Used tips have to be pushed off a 96-channel pipetting head, and this plate does it. Measure down from the head's flat underside, 132 x 94 mm, against which springs hold the plate at rest.

The nozzles pass through it, 8 x 12 at 9 mm pitch and up to 7.71 mm thick. The tips' mouths hang 9 mm down, with collars 8.6 mm in outside diameter. Four 4 mm pins at x ±45, y ±38.3 carry the plate. Their M3 ends are 6 mm long, the first 1 mm being a plain neck of 2.68 mm.

The pins push it 4.5 mm down with 500 N at most in all. Reckon on 10 N to free each tip, so 960 N if all let go together. It is wiped with 70 % ethanol. Quantity: 300 a year.

Freeing 96 tips at once would take 960 N, and only 500 N is there. So the underside is stepped by 0.3 mm, two rows to a step, outermost rows first. Each group of 24 tips starts with 24 x 10 = 240 N.

The plate is 8 mm thick at its edge, which leaves 1 mm to the first tips and 1.9 mm to the last. Of the 4.5 mm stroke, the last group still gets 2.6 mm.

Holes of 8 mm clear the nozzles by about 0.15 mm a side and catch 0.3 mm of each collar. Bending is worst along an inner row, where the holes leave 36 mm of metal, 33.8 mm from the pins: 250 x 33.8 x 6 / (36 x 7.1²) = 28 MPa.

The M3 threads open to 3.4 mm over the top 1.5 mm, so the pins' plain necks go in and their shoulders seat. Aluminium 6061-T6, milled, tumbled and anodised, suits this load and the ethanol.

The part in CadQuery (millimetres):

```python
"""Stripper plate. Z points up from the lower face at its edge, so the head's underside is at Z = 8."""

import cadquery as cq

CLEARANCE = {3: 3.4, 4: 4.5, 5: 5.5, 6: 6.6}
SIDES = (-1, 1)
WELL_PITCH = 9
WELLS = [((i - 5.5) * WELL_PITCH, (j - 3.5) * WELL_PITCH) for j in range(8) for i in range(12)]
HEAD_W = 132
HEAD_D = 94
HEAD_R = 3
HEAD_CHAMFER = 1
STRIPPER_T = 8
PINS = [(a * 45, b * 38.3) for a in SIDES for b in SIDES]
STRIP_HOLE, STRIP_STEP, PIN_RELIEF = 8, 0.3, 1.5


def slab(w, d, h, r):
    return cq.Workplane("XY").box(w, d, h, centered=(True, True, False)).edges("|Z").fillet(r)


plate = slab(HEAD_W, HEAD_D, STRIPPER_T, HEAD_R).faces(">Z").chamfer(HEAD_CHAMFER)
for step in (1, 2, 3):  # the tips come off in four groups of 24
    plate = plate.cut(slab(HEAD_W - 10, 2 * WELL_PITCH * (4 - step), step * STRIP_STEP, 5))

plate = (
    plate.faces(">Z")
    .workplane(origin=(0, 0, STRIPPER_T))
    .pushPoints(WELLS)
    .hole(STRIP_HOLE)
    .faces(">Z")
    .workplane(origin=(0, 0, STRIPPER_T))
    .pushPoints(PINS)
    .cboreHole(3, CLEARANCE[3], PIN_RELIEF)
)

result = plate
```
